Behind the swing-down feeder of a sample analyser there is a round opening of 64 mm for changing the lamp. I need its cover. Datum: the opening's centre on the front of the 10 mm aluminium face plate. The plate has M3 threads 38 mm to the left and right of the centre. A stainless liner 2 mm thick lies on the plate all round; it will be cut to your outline with a gap of 0.4 mm. Sample cups of up to 60 g slide along the liner and pass over the upper part of your cover on their way in and over its lower part on their way out, so nothing may stand above the liner's face. The surface gets flour on it and is wiped clean. The user removes the cover with a hex key for each lamp. We build 120 analysers a year.

The cups decide the thickness: the cover must be exactly as thick as the liner. It is therefore laser-cut from the same 2 mm stainless 304 sheet, which also wears and wipes clean in the same way.

The outline is a slot with round ends, 88 mm wide and 68 mm high. It laps the opening by 2 mm above and below, and its ends reach 6 mm past the screws' centres. It has no corners for flour to pack into.

The two holes are countersunk for M3 screws. Their heads are 1.9 mm deep, so they sink fully into the sheet and leave its face flush. Two screws are enough, since the cover carries only the light push of passing cups.

CAD program (build123d, mm):

```python
"""Lamp hatch. Lies flush in the liner, and is reached with the feeder swung down."""

from build123d import *

CLEARANCE = {1.6: 1.8, 2: 2.4, 3: 3.4, 4: 4.5, 5: 5.5, 6: 6.6}  # ISO 273, medium
SUNK_HEAD = 2.24  # ISO 10642, times the thread
LINER_T = 2
HATCH = (88, 68)
HATCH_SCREWS = (-38, 38)
DOWN = (Align.CENTER, Align.CENTER, Align.MAX)


def on_top(points, z):
    return Locations(*[(x, y, z) for x, y in points])


def drill(d, depth):
    Cylinder(d / 2, depth, align=DOWN, mode=Mode.SUBTRACT)


def countersink(m, depth):
    drill(CLEARANCE[m], depth)
    Cone(m / 2, SUNK_HEAD * m / 2, (SUNK_HEAD - 1) * m / 2, align=DOWN, mode=Mode.SUBTRACT)


with BuildPart() as hatch:
    with BuildSketch():
        SlotOverall(*HATCH)
    extrude(amount=LINER_T)
    with on_top([(x, 0) for x in HATCH_SCREWS], LINER_T):
        countersink(3, LINER_T)

result = hatch.part
```
